A servo motor sits beside a linear axis and drives its screw by a short toothed belt. This piece carries the motor and surrounds the belt. X is from its mounting face, Y from the axis's centre line, Z from the wall.

- Screw at (-17, 30), motor at (-98, 32).
- Axis end: a ring 46 mm across, 2 mm proud, centres the piece on the screw; 3 mm dowel at (20, 30); M5 at (-39.5, 15), (5.5, 15), (5.5, 45), (34, 30).
- Motor, on the same face: 30 mm pilot, 3 mm long; four M4 on a 45 mm circle. It slides 1 mm each way along Y, drawn by an M3 screw from below, 7 mm behind the face, in a plate 44 mm square and 6 mm thick under the heads of its four screws.
- Other motors have four holes on a 46 mm circle.
- Pulleys 25 mm across; the drive reaches 27.2 mm from the face. A lid closes the open side.
- Belt pull up to 56 N, motor 0.5 kg.
- Nothing beyond 70 mm off the wall.
- 500 a year.

Both shafts are located from one face, and the volume is too small for a casting die. I mill the housing from 6061-T6 plate: the motor face first, then the pocket.

It is 184 × 60 mm outside and 25 mm deep, with 4 mm walls and floor. It stands 2 mm off the wall and ends 62 mm from it. The last 2.2 mm of the drive is left to a hollow in the lid.

The pocket's corners have a 17 mm radius. That suits a large cutter and leaves solid corners for the lid's M4 threads, 12 mm deep.

A 46 mm bore fits the axis's ring, and the dowel hole sets the angle. The motor's pilot runs in a slot 30.1 mm wide, and its screw holes are slotted too, for 1 mm each way. A 3.4 mm hole in the bottom wall lets the tensioning screw through. The same four screw slots serve the other motors. Round 4.3 mm holes of their own, between the slots, would let an M4 screw move only 0.15 mm each way, not 1 mm, and two would lie 3 mm from the pocket's long walls, where an M4 head needs 3.5 mm. The two circles' holes lie only 0.35 mm apart along Y and Z, so I make the slots 5.5 mm wide: they take both, with the full 1 mm each way and 0.25 mm to spare. At 5 mm nothing would be left. The usual plate's holes don't reach the 46 mm circle, so I ask the plate's designer for a second plate, with its four 4.5 mm holes on that circle.

The model, in CadQuery:

```python
"""Belt housing."""

import math
import cadquery as cq

SCREW_Y, SCREW_Z = -17, 30
MOTOR_Y, MOTOR_Z = -98, 32
PITCH = {3: 0.5, 4: 0.7, 5: 0.8, 6: 1.0}
CLEAR = {3: 3.4, 4: 4.5, 5: 5.5}
MOUTH = 0.3                         # chamfer at tapped and reamed holes
LEAD_IN = 0.5                       # chamfer at bores and spigots
SLIP = 0.03                         # play of the dowel in its hole
DOWEL_D = 3
RETAINER_D = 46
HOUSING_SPREAD = (22.5, 15)
HOUSING_OUTER_Y = 34
HOUSING_SCREWS = [(SCREW_Y + i * HOUSING_SPREAD[0], SCREW_Z + j * HOUSING_SPREAD[1]) for i, j in ((-1, -1), (1, -1), (1, 1))] + [(HOUSING_OUTER_Y, SCREW_Z)]
HOUSING_DOWEL = (20, SCREW_Z)
HOUSING_L, HOUSING_W, HOUSING_T, HOUSING_R, HOUSING_Y = 184, 60, 25, 6, -40
HOUSING_WALL, HOUSING_FLOOR, POCKET_R = 4, 4, 17
LID_THREAD = 12
LID_SCREWS = [(HOUSING_Y + i * (HOUSING_L / 2 - HOUSING_R), MOTOR_Z + j * (HOUSING_W / 2 - HOUSING_R)) for i in (1, -1) for j in (1, -1)]
MOTOR_SLOT_W = 5.5                  # takes M4 screws on a 45 or a 46 circle
TENSION, PILOT_PLAY = 1, 0.1        # the motor slides this far each way on its pilot
MOTOR_PLATE_T = 6
JACK_X, JACK_Y = -HOUSING_FLOOR - MOTOR_PLATE_T / 2, HOUSING_Y - HOUSING_L / 2          # the screw that draws the belt tight
MOTOR_PILOT_D = 30
MOTOR_PCD = 45
MOTOR_BOLT = MOTOR_PCD / 2 * math.sqrt(0.5)
MOTOR_HOLES = [(i * MOTOR_BOLT, j * MOTOR_BOLT) for i in (1, -1) for j in (1, -1)]


def core_of(m):
    return round(m - PITCH[m], 1)


def bored(part, side, points, d, depth, chamfer_size=LEAD_IN):
    """Flat-bottomed or through bores with a lead-in, from one side of the part."""
    return (
        part.faces(side).workplane(origin=(0, 0, 0))
        .pushPoints(points)
        .cskHole(d, d + 2 * chamfer_size, 90, depth)
    )


def housing_block(length, width, radius, depth):
    """A rounded block from the open side of the housing inwards."""
    return (
        cq.Workplane("YZ", origin=(-HOUSING_T, HOUSING_Y, MOTOR_Z))
        .rect(length, width)
        .extrude(depth)
        .edges("|X")
        .fillet(radius)
    )


pocket = housing_block(
    HOUSING_L - 2 * HOUSING_WALL, HOUSING_W - 2 * HOUSING_WALL, POCKET_R, HOUSING_T - HOUSING_FLOOR
)
housing = (
    housing_block(HOUSING_L, HOUSING_W, HOUSING_R, HOUSING_T)
    .cut(pocket)
    .faces("<X").wires(cq.selectors.LengthNthSelector(0)).edges()
    .chamfer(LEAD_IN)
)

# motor pilot and screw slots
housing = (
    housing.faces(">X").workplane(origin=(0, MOTOR_Y, MOTOR_Z))
    .slot2D(2 * TENSION + MOTOR_PILOT_D + PILOT_PLAY, MOTOR_PILOT_D + PILOT_PLAY)
    .cutBlind(-HOUSING_FLOOR)
    .faces(">X").wires(cq.selectors.LengthNthSelector(0)).edges()
    .chamfer(LEAD_IN)
)
housing = (
    housing.faces(">X").workplane(origin=(0, MOTOR_Y, MOTOR_Z))
    .pushPoints(MOTOR_HOLES)
    .slot2D(2 * TENSION + MOTOR_SLOT_W, MOTOR_SLOT_W)
    .cutBlind(-HOUSING_FLOOR)
)

# retainer, dowel and housing screws
housing = bored(housing, ">X", [(SCREW_Y, SCREW_Z)], RETAINER_D, HOUSING_FLOOR)
housing = bored(housing, ">X", [HOUSING_DOWEL], DOWEL_D + SLIP, HOUSING_FLOOR, MOUTH)
housing = (
    housing.faces(">X").workplane(origin=(0, 0, 0))
    .pushPoints(HOUSING_SCREWS)
    .hole(CLEAR[5], HOUSING_FLOOR)
)

# lid screws; seen from the open side, y runs the other way
housing = bored(housing, ">X", LID_SCREWS, core_of(4), HOUSING_T, 2 * MOUTH)
housing = bored(housing, "<X", [(-y, z) for y, z in LID_SCREWS], 4, LID_THREAD, MOUTH)

jack_hole = (
    cq.Workplane("XZ", origin=(JACK_X, JACK_Y, MOTOR_Z))
    .circle(CLEAR[3] / 2)
    .extrude(-HOUSING_WALL)
)
housing = housing.cut(jack_hole)

result = housing
```
